Sixteen a year of this mount are needed to hold a wheel's fixed axle and its motor on a small soccer robot, between a floor plate 21.5 mm below the axle and a top plate 20.5 mm above it, both with M3 clearance holes 4 mm outward of the motor's face, at x = −1 and 19 below and x = 0 and 21 above. Measured from the axle on that face, the motor's axis is at x = 12, y = 5; its flange has a 16 × 2 mm pilot and three M3 threads on a 22 mm circle, and its pinion, 11 mm across with an 8 mm hub, must mesh with a ring on the wheel whose screw heads start 9.4 mm out. The axle is 8.04 mm steel with an M3 thread in its end, and a fall on one wheel puts 66 N on it 23 mm from the motor's face.

The gear mesh depends on the distance from axle to motor, so I cut both seats in one piece, milled from 7075. It is 8 mm thick. That leaves 1.4 mm to the ring's screw heads and 2.5 mm of metal each side of the M3 threads in its top and foot.

The axle is pressed 5 mm deep into an 8 mm counterbore and drawn home by a countersunk M3 from the motor side. The fall gives 66 × 17.5 = 1,155 N mm about the seat's middle, or 6 × 1,155 / (8 × 5²) = 35 MPa at its edges.

The motor's pilot sits in a 16 mm recess 2.2 mm deep. A 12 mm hole lets the pinion through, so the motor can be fitted with its pinion on. The three motor screws are countersunk on the wheel side to stay clear of the ring. The outline bulges on the motor's side to give those screws metal.

The model, in build123d:

```python
"""Motor mount A."""

from math import cos, radians, sin, tan
from build123d import *

CLEAR = {1.6: 1.8, 2: 2.4, 2.5: 2.9, 3: 3.4}  # clearance holes
PITCH = {1.6: 0.35, 2: 0.4, 2.5: 0.45, 3: 0.5, 4: 0.7, 8: 1}  # M8 is the fine thread
SUNK_HEAD = 2.24  # ISO 10642: head diameter over thread diameter
TAP_DEPTH = {2: 4.8, 2.5: 5.8, 3: 5.8}  # full thread in a blind hole
LEAD_IN = 0.3
AXLE_Z = 26.5
MOUNT_T = 8
MOTOR_SIDE, MOTOR_UP = 12, 5  # motor axis from the axle: 13 mm gear centres
MOUNT_TOP_HOLES, MOUNT_FOOT_HOLES = (0, 21), (-1, 19)
MOUNT_FOOT, MOUNT_HEAD, MOUNT_BELLY = (-6, 24), (-4.5, 25.5), (-7.5, 30)  # widths of a mount
MOTOR_PCD = 22
MOTOR_PILOT_D = 16
MOTOR_PILOT_H = 2
PINION_HOLE = 12
AXLE_D = 8
AXLE_SEAT = 5
BASE_Z = 2
BASE_T = 3
DECK_Z = BASE_Z + BASE_T
SIDE_Z = 47
DOWN = (Align.CENTER, Align.CENTER, Align.MAX)


def polar(r, angle):
    return r * cos(radians(angle)), r * sin(radians(angle))


def ring_of(diameter, count, start=0):
    return [polar(diameter / 2, start + 360 / count * k) for k in range(count)]


def outline(corners, arcs=None):
    """A face through corners (x, y) or (x, y, fillet); arcs gives the radius of the side that starts at a corner."""
    with BuildSketch() as sketch:
        with BuildLine():
            for k, (a, b) in enumerate(zip(corners, corners[1:] + corners[:1])):
                RadiusArc(a[:2], b[:2], arcs[k]) if arcs and k in arcs else Line(a[:2], b[:2])
        make_face()
        for x, y, radius in (c for c in corners if len(c) == 3):
            fillet(sketch.vertices().sort_by_distance((x, y, 0))[0], radius)
    face = sketch.face()
    return face if face.normal_at().Z > 0 else -face


def turned(profile, arcs=None):
    """The half section of a turned piece, from (diameter, z) corners."""
    return Plane.XZ * outline([(d / 2, z) for d, z in profile], arcs)


def hole_depth(size, thread=None):
    """Depth of the tapping drill's full diameter."""
    return (thread or TAP_DEPTH[size]) + 1.6 * PITCH[size]


def tapped(size, thread=None):
    """A blind tapped hole from z = 0 downward, the thread at its major diameter."""
    thread, core, depth = thread or TAP_DEPTH[size], size - PITCH[size], hole_depth(size, thread)
    section = [(0, 0), (size, 0), (size, -thread), (core, -thread), (core, -depth), (0, -depth - core / 2 * tan(radians(20)))]
    return Solid.revolve(turned(section), 360, Axis.Z)


def facing(origin, direction, turn=0):
    """A place whose z axis points along direction; x lies level, then is turned about z."""
    way = Vector(direction)
    level = Vector(0, 0, 1).cross(way) if abs(way.Z) < 0.9 else Vector(1, 0, 0)
    return Plane(origin, level, way).location * Rot(0, 0, turn)


MOTOR_HOLES = ring_of(MOTOR_PCD, 3, 30)
hand = 1

foot, top = DECK_Z - AXLE_Z, SIDE_Z - AXLE_Z
corners = [(MOUNT_FOOT[0], foot), (MOUNT_FOOT[1], foot), (MOUNT_FOOT[1], -12, 6), (MOUNT_BELLY[1], -3, 12), (MOUNT_BELLY[1], 12, 12), (MOUNT_HEAD[1], top),
           (MOUNT_HEAD[0], top), (MOUNT_BELLY[0], 4, 20)]
shape, hole = outline([(hand * x, *rest) for x, *rest in corners]), tapped(3)
motor = (hand * MOTOR_SIDE, MOTOR_UP)
with BuildPart() as mount:
    extrude(shape, MOUNT_T)
    with Locations(facing((*motor, 0), (0, 0, -1))):
        CounterBoreHole(PINION_HOLE / 2, MOTOR_PILOT_D / 2, MOTOR_PILOT_H + 0.2)
    with Locations((0, 0, MOUNT_T)):
        Cylinder(AXLE_D / 2, AXLE_SEAT, align=DOWN, mode=Mode.SUBTRACT)
    mouths = [e for e in mount.edges().filter_by(GeomType.CIRCLE) if e.is_closed and (round(2 * e.radius), round(e.center().Z)) in ((AXLE_D, MOUNT_T), (MOTOR_PILOT_D, 0))]
    chamfer(mouths, LEAD_IN)
    with Locations(facing((0, 0, 0), (0, 0, -1)), *[Pos(motor[0] + x, motor[1] + y, MOUNT_T) for x, y in MOTOR_HOLES]):
        CounterSinkHole(CLEAR[3] / 2, 3 * SUNK_HEAD / 2, counter_sink_angle=90)
    with Locations(*[facing((hand * x, top, MOUNT_T / 2), (0, 1, 0)) for x in MOUNT_TOP_HOLES], *[facing((hand * x, foot, MOUNT_T / 2), (0, -1, 0)) for x in MOUNT_FOOT_HOLES]):
        add(hole, mode=Mode.SUBTRACT)

result = mount.part
```
